Design the front half of a guide robot's flared skirt, a large white surface at visitors' knee height. Datum: floor and robot centre, mm.

The shape is set by styling: 528 wide and 264 deep at the bottom, narrowing in a smooth curve to 314 wide and 152 deep at the waist. Below it a fixed band ends at height 224, its top outer edge rounded by 6; above it the chest begins at 830.5. A rear half meets it in the plane through the centre. Seams should look even and narrow.

Inside, the welded steel frame offers two M4 nuts at x ±144, height 810, which may be out of place by 1.5 in any direction. Four blocks stand ready along the hem. Two loudspeakers sit behind the front at height 512 and must be heard through a round pattern about 100 across. It gets knocked by bags and shoes. 100 a year, no steel moulds.

A curved panel 600 mm high at 100 a year suits vacuum forming: one cheap mould, and a smooth outside for paint. ABS forms well, takes knocks and can be bonded. The wall is 3 mm.

The flare and the curved front let the panel draw off its mould forwards. It ends 0.5 mm above the band's flat top, and the gap to the rear half is also 0.5 mm. The seams do not match, though: over the band's rounded edge the lower one opens to about 1.9 mm at the outside. It is even all round, but looks wider than the upright ones. The program still cuts the hem level. On both halves it must be cut at a slope instead, falling 30° towards the outside, with its outer edge at height 222.6. It then follows the band's rounding at 0.5 to 0.8 mm.

Bonding the hem to the four blocks keeps screws off the most visible edge. At the waist two holes of 7.5 mm meet the frame's nuts. An M4 screw has 1.75 mm free all round in them, which covers the frame's scatter, and a wide washer hides the hole.

The grille is 91 holes of 3 mm, one in the middle and five rings 10 mm apart, about 103 mm across. They are drilled in a jig, square to the surface. Small holes keep fingers out and leave the panel stiff.

CAD program (CadQuery, mm):

```python
"""Skirt front."""

import math
import cadquery as cq

SIDES = (1, -1)  # the robot's left is +x
UP = cq.Vector(0, 0, 1)
WALL = 3
SHEET_T = 2
DRAFT = 2
SEAM = 0.5
BODY = ((184, 0, 274, -274, 274, 2, 0), (224, 0, 264, -264, 264, 2, 0), (307, 0, 241, -241, 241, 2, 0),
        (425, 0, 205, -205, 205, 2, 0), (544, 0, 180, -179, 177, 2, 0), (662, 0, 171, -166, 157, 2.1, 0),
        (740, 0, 167, -159, 145, 2.2, 0), (830, 0, 157, -152, 132, 2.3, 0), (900, 0, 153, -148, 126, 2.6, 0),
        (1000, 0, 159, -136, 122, 3.4, 0), (1100, 0, 163, -112, 120, 4.5, 0), (1165, 0, 163, -95, 113, 5, 0),
        (1203, 0, 163, -82, 100, 5, 0), (1222, 0, 161, -68, 84, 5, 0), (1233, 0, 156, -50, 62, 4.8, 0),
        (1239, 0, 148, -26, 31, 4.4, 0), (1241, 0, 139, -6, 6, 4, 0))
HEM_Z = 224
WAIST_Z = 830
GRILLE_Z, GRILLE_RINGS, GRILLE_STEP, GRILLE_HOLE = 512, 5, 10, 3
SHELL_HOLE = 7.5
TAB_RISE = 20
WAIST_RING = (WAIST_Z - 1, 144)


def sin(angle):
    return math.sin(math.radians(angle))


def cos(angle):
    return math.cos(math.radians(angle))


def tan(angle):
    return math.tan(math.radians(angle))


def at(point, way):
    """A place whose z points along way, with its x level."""
    return cq.Location(cq.Plane(point, UP.cross(way), way))


def drills(places, d, depth, above=0):
    """Tools for holes that go down from each place."""
    tool = cq.Solid.makeCylinder(d / 2, depth + above, cq.Vector(0, 0, -depth))
    return cq.Workplane().pushPoints(places).eachpoint(lambda place: tool.moved(place))


def faired(rows, count):
    """Rows along a fair curve through the given ones, closer together where these are close."""
    chords = [[v - u for u, v in zip(a, b)] for a, b in zip(rows, rows[1:])]
    steps = [math.hypot(c[0], max(map(abs, c[1:5]))) ** 0.6 for c in chords]
    rates = [[v / h for v in c] for c, h in zip(chords, steps)]
    slopes = [rates[0], *([2 * p * q / (p + q) if p * q > 0 else 0 for p, q in zip(a, b)] for a, b in zip(rates, rates[1:])), rates[-1]]
    out = []
    for i in range(count):
        s, k = i * sum(steps) / (count - 1), 0
        while k < len(steps) - 1 and s > steps[k]:
            s, k = s - steps[k], k + 1
        t, h = s / steps[k], steps[k]
        out.append([(1 + 2 * t) * (1 - t) ** 2 * a + t * (1 - t) ** 2 * h * p + t * t * (3 - 2 * t) * b + t * t * (t - 1) * h * q
                    for a, b, p, q in zip(rows[k], rows[k + 1], slopes[k], slopes[k + 1])])
    return out


FINE = faired(BODY, 40 * len(BODY) + 1)


def spot(row, turn):
    """A point of a row's outline; full sections lean in from their widest line, for draft."""
    z, middle, half, front, rear, n, widest = row
    reach = (abs(cos(turn)) ** n + abs(sin(turn)) ** n) ** (-1 / n)
    y = reach * sin(turn) * (rear - widest if sin(turn) > 0 else widest - front)
    return cq.Vector(middle + reach * cos(turn) * (half - tan(DRAFT) * (n - 2) / 3 * abs(y)), widest + y, z)


def normal(below, row, above, turn):
    return (spot(row, turn + 0.5) - spot(row, turn - 0.5)).cross(spot(above, turn) - spot(below, turn)).normalized()


def skirt_skin(inset=0, past=0):
    """A solid lofted through the front of the rows that span the skirt, inset from their surface
    and running on past the parting plane by past."""
    low, high, end = HEM_Z - 20, WAIST_Z + 20, len(FINE) - 1
    picks = [i for i in range(0, len(FINE), 10) if FINE[min(i + 10, end)][0] > low and FINE[max(i - 10, 0)][0] < high]
    turns = [-6 * k for k in range(31)]
    wires = []
    for i in picks:
        near = FINE[max(i - 1, 0)], FINE[i], FINE[min(i + 1, end)]
        points = [spot(FINE[i], turn) - normal(*near, turn) * inset for turn in turns]
        first, last = (cq.Vector(p.x, 0, p.z) for p in (points[0], points[-1]))
        points = [first, *points[1:-1], last]
        if past:
            points += [p + (normal(*near, turn) * tan(2 * DRAFT) + cq.Vector(0, 1, 0)) * past
                       for p, turn in ((last, turns[-1]), (first, turns[0]))]
        if i in (picks[0], picks[-1]):  # flat ends
            middle = sum(q.z for q in points) / len(points)
            points = [cq.Vector(p.x, p.y, middle) for p in points]
        corners = [*points[30:], points[0]]
        curve = cq.Edge.makeSpline(points[:31], parameters=list(range(31)))
        wires.append(cq.Wire.assembleEdges([curve, *(cq.Edge.makeLine(a, b) for a, b in zip(corners, corners[1:]))]))
    return cq.Workplane(obj=cq.Solid.makeLoft(wires))


def on_skin(x, z):
    """The place on the front surface at x and z, with its z pointing out."""
    k = next(i for i, row in enumerate(FINE) if row[0] > z)
    below, above = FINE[k - 1], FINE[k]
    row = [a + (b - a) * (z - below[0]) / (above[0] - below[0]) for a, b in zip(below, above)]
    turn, step = 90, 45
    for _ in range(24):
        turn, step = turn + math.copysign(step, spot(row, -turn).x - x), step / 2
    return at(spot(row, -turn), normal(below, row, above, -turn))


GRILLE = [on_skin(ring * GRILLE_STEP * cos(60 * k / (ring or 1)), GRILLE_Z + ring * GRILLE_STEP * sin(60 * k / (ring or 1)))
          for ring in range(GRILLE_RINGS + 1) for k in range(6 * ring or 1)]
SHELL_SCREWS = [on_skin(s * WAIST_RING[1], WAIST_RING[0] + SHEET_T / 2 - TAB_RISE) for s in SIDES]

# what lies between hem and waist, trimmed back to the front's side of the seam
span = (
    cq.Workplane("XY", origin=(0, -400 - SEAM / 2, HEM_Z + SEAM))
    .box(800, 800, WAIST_Z - HEM_Z - SEAM, centered=(True, True, False))
)

skirt = (
    skirt_skin()
    .cut(skirt_skin(WALL, 1))
    .intersect(span)
    .cut(drills(SHELL_SCREWS, SHELL_HOLE, 5, 2))
    .cut(drills(GRILLE, GRILLE_HOLE, 5, 2))
)

result = skirt
```
